The heated plate of a 3D printer stands on three sprung screws. A frame beneath joins them to the lift.

Datum: middle of the frame's top face; x to the rear, y to the left.

- Screws: M4, at (−157, 0), (157, −170) and (157, 170). The aluminium plate lies 29.5 mm above and heats by 100 K; its screws must follow its growth but not wander sideways.
- Hand nuts under the frame: 24 mm heads, whose upper faces lie 19 mm below the datum.
- Hangers: welded on at y ±190, 182 mm wide, middle at x 11.
- Load: 122 N from plate and 10 kg print, up to 70 N of it at the front screw. Sag below 0.3 mm.
- Heater cable: comes up from below, with a clip and an earth stud. An earth screw in the plate at (152, 110) is turned from below.
- Room: x −171 to 174.
- Every kilogram is lifted by small motors.
- 400 a year.

A light tray of folded 2 mm steel, 338 × 380 mm, gives the stiffness with little weight.

- **Lips:** all four edges fold down to 16.5 mm. With its lip, the front border has a second moment of about 2,040 mm⁴. As a simple beam it sags by 70 × 380³ / (48 × 210,000 × 2,040) = 0.19 mm. The same strip left flat has 31 mm⁴ and would sag by 12 mm. The lips end 2.5 mm above the hand nuts' heads, so fingers can reach these.
- **Windows:** four openings of 105 × 120 mm save 0.8 kg. The heater cable comes up through one of them.
- **Slots:** the screw holes are 4.5 × 6 mm and point at the middle. The rear screws, 231 mm out, move 231 × 100 × 0.0000236 = 0.5 mm; each slot allows 1 mm outward and only 0.25 mm sideways.
- **Small holes:** an M3 thread for the clip, a hole for the earth stud, and an 8 mm hole for the key to the plate's earth screw.

It is laser-cut, folded, welded to its hangers and powder-coated.

CAD program (build123d, mm):

```python
"""Bed frame."""

import math
from build123d import *

FRAME_SHEET = 2
CLEAR = {2: 2.4, 3: 3.4, 4: 4.5, 5: 5.5}
KEY_HOLE = 8
FRAME_CLIP = (80, 152)
FRAME_EARTH = (140, 60)
PLATE_EARTH = (152, 110)
FRAME = (338, 380, 16.5)
LEVEL_POINTS = [(-157, 0), (157, -170), (157, 170)]  # about the bed's middle
LEVEL_SLOT = 6  # in the frame, pointing at the bed's middle: the hot plate grows along them
LOW = (Align.CENTER, Align.CENTER, Align.MIN)
CUT = Mode.SUBTRACT
UP = (0, 0, 1)
DOWN = (0, 0, -1)
REAR = (1, 0, 0)
LEFT = (0, 1, 0)


def at(x, y, z, way=UP, x_way=None):
    """A place whose z axis points along way."""
    return Location(Plane((x, y, z), x_dir=x_way or (LEFT if way[0] else REAR), z_dir=way))


def boss(points, d, length, way=UP, mode=Mode.ADD):
    with Locations(*[at(*point, way) for point in points]):
        Cylinder(d / 2, length, align=LOW, mode=mode)


def drill(points, d, depth, way=DOWN):
    boss(points, d, depth, way, CUT)


def outline(points, mode=Mode.ADD):
    """A polygon in a sketch, whichever way round its points run."""
    points = [tuple(point)[:2] for point in points]
    area = sum(a[0] * b[1] - b[0] * a[1] for a, b in zip(points, points[1:] + points[:1]))
    return Polygon(*(points if area > 0 else points[::-1]), align=None, mode=mode)


def folded(points, t):
    """The section of a bent sheet: one face runs along the points, the metal lies to its left, the inside radius is t."""
    face = [Vector(point) for point in points]
    ways = [(b - a).normalized() for a, b in zip(face, face[1:])]
    lefts = [Vector(-way.Y, way.X) for way in ways]
    back = [p + (a + b) * (t / (1 + a.dot(b))) for p, a, b in zip(face, [lefts[0], *lefts], [*lefts, lefts[-1]])]
    with BuildSketch() as section:
        outline(face + back[::-1])
        for k in range(1, len(face) - 1):
            outer, inner = (face, back) if ways[k - 1].cross(ways[k]).Z > 0 else (back, face)
            fillet(section.vertices().sort_by_distance(inner[k])[0], t)
            fillet(section.vertices().sort_by_distance(outer[k])[0], 2 * t)
    return section.sketch


x, y, deep, bend = FRAME[0] / 2, FRAME[1] / 2, FRAME[2], 2 * FRAME_SHEET
with BuildPart() as frame:
    extrude(Plane.XZ * folded([(x, -deep), (x, 0), (-x, 0), (-x, -deep)], FRAME_SHEET), y - bend, both=True)
    extrude(Plane.YZ * folded([(y, -deep), (y, 0), (-y, 0), (-y, -deep)], FRAME_SHEET), x - bend, both=True)
    with BuildSketch(), GridLocations(140, 165, 2, 2):
        RectangleRounded(105, 120, 12)
    extrude(amount=-FRAME_SHEET, mode=CUT)
    with BuildSketch(), Locations(*[Location((u, v), math.degrees(math.atan2(v, u))) for u, v in LEVEL_POINTS]):
        SlotOverall(LEVEL_SLOT, CLEAR[4])
    extrude(amount=-FRAME_SHEET, mode=CUT)
    drill([(*FRAME_CLIP, 0)], 3, FRAME_SHEET)
    drill([(*FRAME_EARTH, 0)], 4, FRAME_SHEET)
    drill([(*PLATE_EARTH, 0)], KEY_HOLE, FRAME_SHEET)

result = frame.part
```
